This is the upper half of a box that joins eight legs to the hollow body of a standing figure. The origin lies on the split with the lower half, x sideways and y rearward. Oval leg plugs, 34 mm high, 24 mm wide and 37 mm long, have their axes on the split and their shoulders at x ±60, ±82, ±86 and ±75, y −52, −10, 38 and 85, turned −42, −12, 8 and 24° toward the rear; each may bring 7 N m when its foot is pushed up. The body's flat underside lies 22 mm up, with a 60 mm opening at y 66 and six 4.8 mm rivets at x ±25.7, y −24, 35.4 and 96.6. A 48 mm lamp board sits 128 mm above that opening on two 2.9 mm screws 30 mm apart, and its leads come up from the box, with those of a second lamp and a sensor in the figure's head, which go on through the body. Rain may stand in the body. The lower half's 3 mm wall carries a tongue on its inner 1.3 mm, 1.5 mm high, that centres this half. A control board in the lower half is reached through the rear wall, at y 118: a power socket at x −14 with its axis on the split, through an 11 mm hole, a slide switch at x 1, and a jack at x 15 with its axis 4 mm under the split, which needs 10 mm of room for its plug's grip. Yearly need: 20,000.

Seven newton metres on a plug held by one wall would be thousands of newtons, so each plug passes two walls, the second 25 mm in. The bearing places lie about 22 mm apart, and the force is 7000 / 22 = 320 N. It pushes this half upward at the outer wall, which is thickened there by a lintel. Ten screw bosses, one on each side of every socket, tie the halves together through 2.4 mm ribs.

The part is injection moulded in ABS, which takes tapping screws, with 3 mm walls. Its outline has a flat facet square to each plug, for the leg's shoulder.

The lamp's column is moulded on. It is 59.2 mm across at its foot, where it centres the body, and tapers 2.5° to the lamp's 48 mm. The lamp's leads pass a 12 mm hole in its deck, and those to the head leave by a notch at its top, 118 mm above the belly, so water standing in the body can't run down it into the box. The notch is open upward and needs no side core.

CAD program (FreeCAD, mm):

```python
"""Upper hub."""

import math
import FreeCAD as App
import Part
from FreeCAD import Vector

SOCKET_Z = 117  # axes of the leg plugs, and the split of the hub
BELLY_Z = 139  # the abdomen's flat belly on the hub
SOCKETS = [(60, -52, -42, 12), (82, -10, -12, -1), (86, 38, 8, -13), (75, 85, 24, -10)]
PLUG_HIGH, PLUG_WIDE = 34, 24
SCREW_CORE = 2.4
BOSS_D, BOSS_DRAFT, ROOT_FILLET = 7, 0.6, 0.8
OPENING_D, RIVET_R, RIVET_ANGLE = 60, 40, 50
RIVET_X, RIVET_Y = RIVET_R * math.cos(math.radians(RIVET_ANGLE)), RIVET_R * math.sin(math.radians(RIVET_ANGLE))
RIVETS = [(i * RIVET_X, j * RIVET_Y) for i in (1, -1) for j in (1, -1)]
RIVET_PASS = 5.5
FLANGE_T = 3
BELLY_Y = 66
BELLY_RIVETS = [*RIVETS, (RIVET_X, -90), (-RIVET_X, -90)]  # the last two tie down the hub's front
PILOT_PLAY = 0.4
HUB_FRONT, HUB_REAR, HUB_CORNER, HUB_DRAFT = -70, 118, 12, 3
HUB_TOP = BELLY_Z - SOCKET_Z
HUB_TOP_EDGE = 4
HUB_WALL = FLANGE_T
LIP_W, LIP_H, LIP_PLAY = 1.3, 1.5, 0.25
PLUG_PLAY, SHOULDER_PLAY = 0.25, 0.1
PLUG_SEAT = 0.2  # the outer port lies so much low and the inner so much high, so that a loaded leg has no play to take up
LINTEL_W, LINTEL_DEPTH, LINTEL_Z = 26, 5.5, 12  # thickens the upper wall where a plug bears on it
CRADLE_DEPTH, CRADLE_T = 25, 2.3  # the inner wall that carries the plugs' ends
HUB_RIBS = [(36, -58, -42), (64, -26.5, -27), (73, 14, -2), (68.5, 61, 16), (53.5, 99, 24)]
HUB_SCREWS = [(side * x, y) for side in (1, -1) for x, y, _ in HUB_RIBS]
RIB_T, RIB_INWARD, CRADLE_END = 2.4, 11.2, 23
WELL_TOP = 5
BOARD_T = 1.6
CONTROL_L = 60
CONTROL_Y = 84
DC_AXIS = 6.5
DC_FRONT = 13.7
JACK_PLUG_D = 10
CONTROL_Z = -DC_AXIS - BOARD_T  # puts the power socket on the hub's split
DC_AT = Vector(-14, CONTROL_L / 2 + 0.5 - DC_FRONT, BOARD_T)
SWITCH_AT = Vector(1, CONTROL_L / 2 - 2.5, BOARD_T)
JACK_AT = Vector(15, CONTROL_L / 2, BOARD_T)
BODY_PEDESTAL = 128
PEDESTAL_WALL = 2.4
PEDESTAL_DRAFT = 2.5
LEAD_HOLE_D, LEAD_WINDOW = 12, (12, 10)  # in the deck, and in the side under it; a plug passes both
LAMP_SCREWS = [(15, 0), (-15, 0)]
LAMP_BOSS_H = 11


def socket_planes():
    """The eight sockets in the hub: z out along the plug, y up."""
    planes = []
    for side in (1, -1):
        for x, y, heading, _ in SOCKETS:
            turn = math.radians(heading)
            along = Vector(-math.sin(turn), side * math.cos(turn), 0)
            out = Vector(side * math.cos(turn), math.sin(turn), 0)
            planes.append(App.Placement(Vector(side * x, y, 0), App.Rotation(along, Vector(0, 0, 1), out, "ZXY")))
    return planes


def on_control(place):
    """Where something on the control board lies in the hub."""
    return Vector(0, CONTROL_Y, CONTROL_Z) + place


def round_corners(points, radius):
    """The start, middle and end of an arc in each inner corner of a line."""
    arcs = []
    for before, corner, after in zip(points, points[1:], points[2:]):
        back, ahead = (before - corner).normalize(), (after - corner).normalize()
        half = back.getAngle(ahead) / 2
        reach = radius / math.tan(half)
        middle = corner + (back + ahead).normalize() * (radius / math.sin(half) - radius)
        arcs.append((corner + back * reach, middle, corner + ahead * reach))
    return arcs


def join_arcs(arcs):
    """A closed wire of the arcs and the straight lines between them."""
    edges = []
    for arc, following in zip(arcs, arcs[1:] + arcs[:1]):
        edges.append(Part.Arc(*arc).toShape())
        edges.append(Part.LineSegment(arc[2], following[0]).toShape())
    return Part.Wire(edges)


def drafted_block(x, length, wide, foot, top, taper):
    """A block from x on, centred on the x axis, that narrows from its foot to its top."""
    inset = abs(top - foot) * math.tan(math.radians(taper))
    wires = []
    for z, d in ((foot, 0), (top, inset)):
        x1, x2, y = x + d, x + length - d, wide / 2 - d
        wires.append(Part.makePolygon([Vector(x1, -y, z), Vector(x2, -y, z), Vector(x2, y, z), Vector(x1, y, z), Vector(x1, -y, z)]))
    return Part.makeLoft(wires, True, True)


def boss(x, y, foot, top, d=BOSS_D):
    """A drafted round from its foot to its top, where it is d across. It may hang down."""
    high = abs(top - foot)
    return Part.makeCone(d / 2 + high * math.tan(math.radians(BOSS_DRAFT)), d / 2, high, Vector(x, y, foot), Vector(0, 0, top - foot))


def stud(x, y, foot, top, d=BOSS_D):
    """A screw boss that is rounded into the wall at its foot."""
    high = abs(top - foot)
    way = 1 if top > foot else -1
    root = d / 2 + high * math.tan(math.radians(BOSS_DRAFT))
    radius = 1.2 * ROOT_FILLET
    sagitta = radius - math.sqrt(radius**2 - ROOT_FILLET**2 / 2)
    middle = ROOT_FILLET / 2 - sagitta / math.sqrt(2)

    def at(r, h):
        return Vector(x + r, y, foot + way * h)

    outline = Part.makePolygon([at(root + ROOT_FILLET, 0), at(0, 0), at(0, high), at(d / 2, high), at(root, ROOT_FILLET)])
    arc = Part.Arc(at(root, ROOT_FILLET), at(root + middle, middle), at(root + ROOT_FILLET, 0)).toShape()
    return Part.Face(Part.Wire(outline.Edges + [arc])).revolve(Vector(x, y, 0), Vector(0, 0, 1), 360)


def bore(x, y, start, end, d):
    return Part.makeCylinder(d / 2, abs(end - start), Vector(x, y, start), Vector(0, 0, end - start))


def screw_core(x, y, mouth, end):
    """The drafted hole in which a screw cuts its thread."""
    return boss(x, y, mouth, end, SCREW_CORE - 2 * abs(end - mouth) * math.tan(math.radians(BOSS_DRAFT)))


def pedestal_radius(z):
    return OPENING_D / 2 - PILOT_PLAY - z * math.tan(math.radians(PEDESTAL_DRAFT))


def pedestal(high):
    """The column under a lamp, as a solid. On the hub it also centres the abdomen, and keeps out the rain that gets into it."""
    return Part.makeCone(pedestal_radius(0), pedestal_radius(high), high)


def pedestal_room(high):
    """The way for the leads: through the flange and up to the deck, round the lamp's screw bosses."""
    deck = high - PEDESTAL_WALL
    room = Part.makeCone(pedestal_radius(-FLANGE_T) - PEDESTAL_WALL, pedestal_radius(deck) - PEDESTAL_WALL, deck + FLANGE_T, Vector(0, 0, -FLANGE_T))
    room = room.makeFillet(ROOT_FILLET, [e for e in room.Edges if e.CenterOfMass.z > deck - 0.01])
    return room.cut([stud(x, y, deck, high - LAMP_BOSS_H) for x, y in LAMP_SCREWS])


def pedestal_holes(high):
    """For the lamp's screws and its lead, and the window by which the other leads leave."""
    wide, tall = LEAD_WINDOW
    holes = [screw_core(x, y, high, high - LAMP_BOSS_H) for x, y in LAMP_SCREWS]
    holes.append(bore(0, 0, high - PEDESTAL_WALL, high, LEAD_HOLE_D))
    window = drafted_block(-wide / 2, wide, 4 * PEDESTAL_WALL, high - tall, high, -3)
    holes.append(window.translated(Vector(0, -pedestal_radius(high), 0)))
    return holes


def hub_corners(inside):
    """The corners of the hub's left side from front to rear, so far inside its outline. Each socket has a facet square to its plug."""
    facets = [(0, HUB_FRONT, -90), *(row[:3] for row in SOCKETS), (0, HUB_REAR, 90)]
    lines = [(math.cos(turn), math.sin(turn), x * math.cos(turn) + y * math.sin(turn) - inside - SHOULDER_PLAY) for x, y, turn in ((x, y, math.radians(h)) for x, y, h in facets)]
    return [Vector((c * e - f * b) / (a * e - d * b), (a * f - d * c) / (a * e - d * b), 0) for (a, b, c), (d, e, f) in zip(lines, lines[1:])]


def hub_outline(inside=0, z=0):
    left = hub_corners(inside)
    corners = left + [Vector(-p.x, p.y, 0) for p in left[::-1]]
    arcs = round_corners([corners[-1], *corners, corners[0]], HUB_CORNER - inside)
    return join_arcs(arcs).translated(Vector(0, 0, z))


def hub_body(wall=0):
    """The upper half as a solid, or with a wall, the room in it."""
    high = HUB_TOP - wall
    inset = high * math.tan(math.radians(HUB_DRAFT))
    body = Part.makeLoft([hub_outline(wall), hub_outline(wall + inset, high)], True, True)
    return body.makeFillet(HUB_TOP_EDGE - wall, [e for e in body.Edges if e.CenterOfMass.z > high - 0.01])


def hub_ports():
    """All that passes the hub's walls at the split: plugs, sockets and switch."""
    rear, flare, flat, side = HUB_REAR + 1, 0.2, (PLUG_HIGH - PLUG_WIDE) / 2, PLUG_WIDE / 2 + PLUG_PLAY
    ports = []
    for start, length, lift in ((1, LINTEL_DEPTH + 2, -PLUG_SEAT), (CRADLE_T - CRADLE_DEPTH, 2 * CRADLE_T, PLUG_SEAT)):
        edges = []
        for way in (1, -1):
            first, last = Vector(way * side, lift + way * flat, start), Vector(way * side, lift - way * flat, start)
            edges += Part.makePolygon([first, Vector(way * (side + 0.1), 0, start), last]).Edges
            edges.append(Part.Arc(last, Vector(0, lift - way * (flat + side), start), Vector(-way * side, lift - way * flat, start)).toShape())
        port = Part.Face(Part.Wire(edges)).extrude(Vector(0, 0, -length))
        ports += [port.transformed(plane.toMatrix()) for plane in socket_planes()]
    ports.append(Part.makeCylinder(5.5, HUB_WALL + 2, Vector(on_control(DC_AT).x, rear, 0), Vector(0, -1, 0)))
    for place, wide, deep in ((SWITCH_AT, 7, 5.6), (JACK_AT, JACK_PLUG_D, JACK_PLUG_D - 1)):
        x = on_control(place).x
        points = [(x - wide / 2, -deep), (x + wide / 2, -deep), (x + wide / 2 + flare, 0), (x + wide / 2, 1), (x - wide / 2, 1), (x - wide / 2 - flare, 0)]
        outline = Part.makePolygon([Vector(px, rear, pz) for px, pz in points + points[:1]])
        ports.append(Part.Face(outline).extrude(Vector(0, -HUB_WALL - 2, 0)))
    return ports


def cradle_outline(half, z):
    """The outline of the left inner wall, half its thickness to each side of its middle, with round ends."""
    planes = socket_planes()
    ends = ((planes[0], -1), (planes[3], 1))

    def line(inside):
        first, last = [plane.multVec(Vector(way * CRADLE_END, 0, -inside - SHOULDER_PLAY)) for plane, way in ends]
        return [first, *hub_corners(inside)[1:-1], last]

    outer, inner = line(CRADLE_DEPTH - half), line(CRADLE_DEPTH + half)[::-1]
    front, rear = [plane.multVec(Vector(way * (CRADLE_END + half), 0, -CRADLE_DEPTH - SHOULDER_PLAY)) for plane, way in ends]
    arcs = round_corners(outer, 8 + half) + [(outer[-1], rear, inner[0])]
    arcs += round_corners(inner, 8 - half) + [(inner[-1], front, outer[0])]
    return join_arcs(arcs).translated(Vector(0, 0, z))


def hub_cradles(foot):
    """The inner wall on each side, from the ceiling to the split."""
    inset = foot * math.tan(math.radians(BOSS_DRAFT))
    wall = Part.makeLoft([cradle_outline(CRADLE_T / 2, foot), cradle_outline(CRADLE_T / 2 - inset, 0)], True, True)
    return [wall, wall.mirror(Vector(0, 0, 0), Vector(1, 0, 0))]


def hub_ribs(foot, top):
    """The ribs of the upper half, from its ceiling."""
    within = hub_body(HUB_WALL / 2)
    block = drafted_block(-RIB_INWARD, CRADLE_DEPTH + HUB_WALL, RIB_T, foot, top, BOSS_DRAFT)
    ribs = []
    for x, y, heading in HUB_RIBS:
        for along, turn in ((x, heading), (-x, 180 - heading)):
            place = App.Placement(Vector(along, y, 0), App.Rotation(Vector(0, 0, 1), turn))
            ribs.append(block.transformed(place.toMatrix()).common(within))
    return ribs


def hub_lintels(ceiling):
    lintel = drafted_block(-LINTEL_DEPTH, HUB_WALL, LINTEL_W, ceiling + 0.5, LINTEL_Z, 2)
    lintels = []
    for plane in socket_planes():
        out = plane.Rotation.multVec(Vector(0, 0, 1))
        turn = App.Rotation(Vector(0, 0, 1), math.degrees(math.atan2(out.y, out.x)))
        lintels.append(lintel.transformed(App.Placement(plane.Base, turn).toMatrix()))
    return lintels


def on_hub(shape):
    """From the middle of the belly's opening into the hub."""
    return shape.translated(Vector(0, BELLY_Y, HUB_TOP))


def make_upper_hub():
    ceiling = HUB_TOP - HUB_WALL
    rebate = Part.Face(hub_outline(HUB_WALL - LIP_W - LIP_PLAY)).extrude(Vector(0, 0, LIP_H + LIP_PLAY))
    walls = [*hub_cradles(ceiling), on_hub(pedestal(BODY_PEDESTAL)), *hub_lintels(ceiling)]
    ribs = hub_ribs(ceiling + 0.5, WELL_TOP + 0.5)
    cuts = [*hub_ports(), on_hub(pedestal_room(BODY_PEDESTAL)), *[on_hub(hole) for hole in pedestal_holes(BODY_PEDESTAL)]]
    hub = hub_body().cut(hub_body(HUB_WALL)).cut(rebate)
    hub = hub.fuse(walls).removeSplitter()
    hub = hub.fuse([stud(x, y, ceiling, WELL_TOP) for x, y in HUB_SCREWS]).removeSplitter()
    hub = hub.fuse(ribs).removeSplitter()
    hub = hub.cut([screw_core(x, y, WELL_TOP, ceiling) for x, y in HUB_SCREWS])
    hub = hub.cut([bore(x, BELLY_Y + y, ceiling, HUB_TOP, RIVET_PASS) for x, y in BELLY_RIVETS])
    return hub.cut(cuts).removeSplitter()


result = make_upper_hub()
Part.show(result)
```
